Each of the two gratings in a scanning spectrophotometer is turned by a stepper motor through a worm and wheel. This part holds the motor on the cast monochromator housing; 600 are needed a year.

Datum: motor axis and mounting face, in mm.

- Motor: 35 square, pilot 22 x 2, four M3 threads, 4 deep, on a 26 square.
- Housing: a flat face parallel to the axis, 30 from it. Two M4 threads lie 10 in front of the mounting face, 11 either side of the axis. Two 3 mm pins stand under the axis, 14 and 33 in front.
- Worm: on the motor shaft, 15.6 diameter, meshing 33 in front.
- Wheel: 73.7 diameter, at the worm's height, its axis 43.06 to the side. That distance may stray by 0.2 at most.
- A stalled drive puts 3 N m on the wheel, whose pitch radius is 36. The worm then pushes along the motor shaft with 3/0.036 = 83 N.
- Indoor air, 10 to 35 °C.

The worm's distance from its wheel matters most here, so the pin under the mesh sets it. That pin fits a reamed 3.05 mm hole in the foot. The second pin fits a slot along the axis: it stops the bracket from turning but doesn't fight the first over their spacing. The motor's pilot sits in a 22.1 mm hole.

An L of 2.5 mm DC01 steel, laser cut, bent once and zinc plated, does the rest. M3 x 6 screws reach 3.5 mm into the motor's 4 mm threads.

The stall force acts 28.75 mm above the middle of the foot's thickness. Across the two screw holes 26.4 mm of width remains, so the stress is 83 x 28.75/(26.4 x 2.5²/6) = 87 MPa. Even soft steel that yields at 140 MPa stands that.

The bracket is 36 mm wide, just covering the motor. Its edge passes the wheel's teeth by 2.6 mm. The M4 holes start 2.6 mm beyond the bend, so the screw heads lie flat.

CAD program (build123d, mm):

```python
"""Motor bracket."""

from typing import NamedTuple
from build123d import *

UP = Rot(0, 0, 0)
DOWN = Rot(180, 0, 0)
BACK = Rot(-90, 0, 0)
PITCH = {2: 0.4, 3: 0.5, 4: 0.7, 5: 0.8, 6: 1, 14: 1, 22: 1, 27: 0.75}
CUT, BOTH = Mode.SUBTRACT, (-1, 1)


class Holes(NamedTuple):
    """Like holes; each place is a mouth, its z out of the metal. kind: drill, flat (a flat floor), ream, bore, tap or sink."""
    places: list
    d: float
    depth: float
    kind: str = "drill"
    blind: bool = False


def spots(way, points):
    return [Pos(*p) * way for p in points]


def grid(dx, dy, z=0, x=0, y=0):
    return [(x + i * dx / 2, y + j * dy / 2, z) for i in BOTH for j in BOTH]


def raised(places, by):
    return [p * Pos(0, 0, by) for p in places]


MOTOR_UP = 30
BRACKET_T = 2.5
MESH_Z = 33
MOTOR_SCREWS = spots(UP, grid(26, 26))  # NEMA 14 flange
BRACKET_SCREWS = spots(BACK, [(s * 11, -MOTOR_UP, 10) for s in BOTH])
BRACKET_PINS = spots(BACK, [(0, -MOTOR_UP, z) for z in (MESH_Z, 14)])  # the first, under the mesh, sets the centre distance


def block(x0, x1, y0, y1, z0, z1, mode=Mode.ADD):
    with Locations((x0, y0, z0)):
        Box(x1 - x0, y1 - y0, z1 - z0, align=Align.MIN, mode=mode)


def rod(d, z0, z1, mode=Mode.ADD):
    with Locations((0, 0, (z0 + z1) / 2)):
        Cylinder(d / 2, z1 - z0, mode=mode)


def prism(plane, outline, amount, mode=Mode.ADD, both=False):
    extrude(plane * Face(Wire.make_polygon(outline)), amount, dir=plane.z_dir, both=both, mode=mode)


def turned(outline, mode=Mode.ADD):
    """A closed outline of radius and z, revolved about z."""
    revolve(Plane.XZ * Face(Wire.make_polygon(outline)), Axis.Z, mode=mode)


def pierce(*sets):
    for h in sets:
        with Locations(*h.places):
            rod(h.d, -h.depth, 0.5, CUT)
            if h.blind and h.kind != "flat":  # down to the drill's point
                pitch = PITCH[h.d] if h.kind == "tap" else 0
                r, floor = (h.d - pitch) / 2, -h.depth - 2 * pitch
                with BuildPart() as point:
                    turned([(0, 0), (r, 0), (r, floor), (0, floor - 0.6 * r)])
                add(point.part, mode=CUT)
            if h.kind == "sink":
                Cone(0, h.d, h.d, align=(Align.CENTER, Align.CENTER, Align.MAX), mode=CUT)


def fold(plane, x0, x1, angle, t, length, r=None, flare=None):
    """A bend along the plane's x axis and the flange beyond it; gives the plane at the flange's far edge. flare: half widths at root and edge."""
    centre = Pos(0, 0, t + (r or t) if angle > 0 else -(r or t))
    edge = Face(Wire.make_polygon([(x0, 0, 0), (x1, 0, 0), (x1, 0, t), (x0, 0, t)]))
    add(plane * Solid.revolve(edge, abs(angle), Axis(centre.position, (angle, 0, 0))))
    beyond = plane.location * centre * Rot(angle, 0, 0) * centre.inverse()
    root, far = ((-flare[0], flare[0]), (-flare[1], flare[1])) if flare else ((x0, x1), (x0, x1))
    prism(Plane(beyond), [(root[0], 0), (root[1], 0), (far[1], length), (far[0], length)], t)
    return Plane(beyond * Pos(0, length, 0))


BRACKET_HOLES = [Holes([DOWN], 22.1, BRACKET_T), Holes(raised(BRACKET_SCREWS, BRACKET_T), 4.8, BRACKET_T), Holes(raised(BRACKET_PINS[:1], BRACKET_T), 3.05, BRACKET_T, "ream")]

t = BRACKET_T
with BuildPart() as bracket:
    block(-18, 18, 2 * t - MOTOR_UP, 18, 0, t)
    fold(Plane((0, 2 * t - MOTOR_UP, 0), (-1, 0, 0), (0, 0, 1)), -18, 18, 90, t, MESH_Z + 5 - 2 * t)
    with BuildSketch(Plane(BRACKET_PINS[1])):
        SlotOverall(5, 3.2, rotation=90)
    extrude(amount=t, mode=CUT)
    pierce(Holes(raised(MOTOR_SCREWS, t), 3.4, t), *BRACKET_HOLES)

result = bracket.part
```
